- Fixed axle for a small bronze idler gear that reverses the drive between two swivelling fingers.
- It stands in an aluminium plate 3 mm thick, in a reamed 5 mm hole. Take the plate's underside as z 0; nothing may project below it.
- The idler has a 4 mm bore and is 4.7 wide. Its lower face must run at z 6.5, with about 0.1 of end play.
- The idler goes on from above and must be removable.
- Side load from both meshes together: up to 250 N at the idler's mid-width, in either direction.
- Free height above the plate: up to z 18, within 4.3 of the axis once above the idler.
- Slow, intermittent turning with grease. We need 20 a year.

All the steps share one axis, so this is a turned part, in 42CrMo4 to give the bronze gear a hard-wearing journal.

The lower end is 5.035 across for a press fit in the 5 mm hole, and stops 0.1 inside the underside. A 9 mm collar lands on the plate, squares the pin up and carries the idler at z 6.5. The journal is 3.96, which leaves 0.04 in the idler's bore. At the collar it bends under 250 × 2.35 = 590 N mm, or roughly 96 MPa, so 4 mm is ample.

Above the idler comes a groove 3.2 across and 0.7 wide for a standard E-clip, starting 0.1 above the gear's top face. The clip is 7 across, inside the free radius, and pulls off sideways. The pin ends at z 13.3 with a small chamfer to guide the gear on.

The part in FreeCAD (millimetres):

```python
"""Idler pin."""

import FreeCAD as App
import Part
from FreeCAD import Vector

LOWER_T = 4
MIDDLE_T = 3
DRIVE_H = 25
LOWER_Z = 8
MIDDLE_Z = LOWER_Z + LOWER_T + DRIVE_H
PRESS = 0.02
RING_Z = 43.5
PINION_W = 4.7
PINION_BORE = 4
IDLER_SEAT_D, IDLER_PRESS = 5, 0.035
CLIP_Z = RING_Z + PINION_W + 0.1 - MIDDLE_Z
CLIP_GROOVE = 3.2
CLIP_W = 0.7
IDLER_PIN_PROFILE = [(0, 0.1), (IDLER_SEAT_D / 2 - 0.2, 0.1), ((IDLER_SEAT_D + IDLER_PRESS) / 2, 0.4), ((IDLER_SEAT_D + IDLER_PRESS) / 2, MIDDLE_T), (4.5, MIDDLE_T), (4.5, RING_Z - MIDDLE_Z),
                     (PINION_BORE / 2 - PRESS, RING_Z - MIDDLE_Z), (PINION_BORE / 2 - PRESS, CLIP_Z), (CLIP_GROOVE / 2, CLIP_Z), (CLIP_GROOVE / 2, CLIP_Z + CLIP_W),
                     (PINION_BORE / 2 - PRESS, CLIP_Z + CLIP_W), (PINION_BORE / 2 - PRESS, CLIP_Z + 1.7), (PINION_BORE / 2 - 0.3, CLIP_Z + 2), (0, CLIP_Z + 2)]

points = [Vector(r, 0, z) for r, z in IDLER_PIN_PROFILE]
profile = Part.Face(Part.makePolygon(points + points[:1]))

result = profile.revolve(Vector(0, 0, 0), Vector(0, 0, 1), 360)
Part.show(result)
```
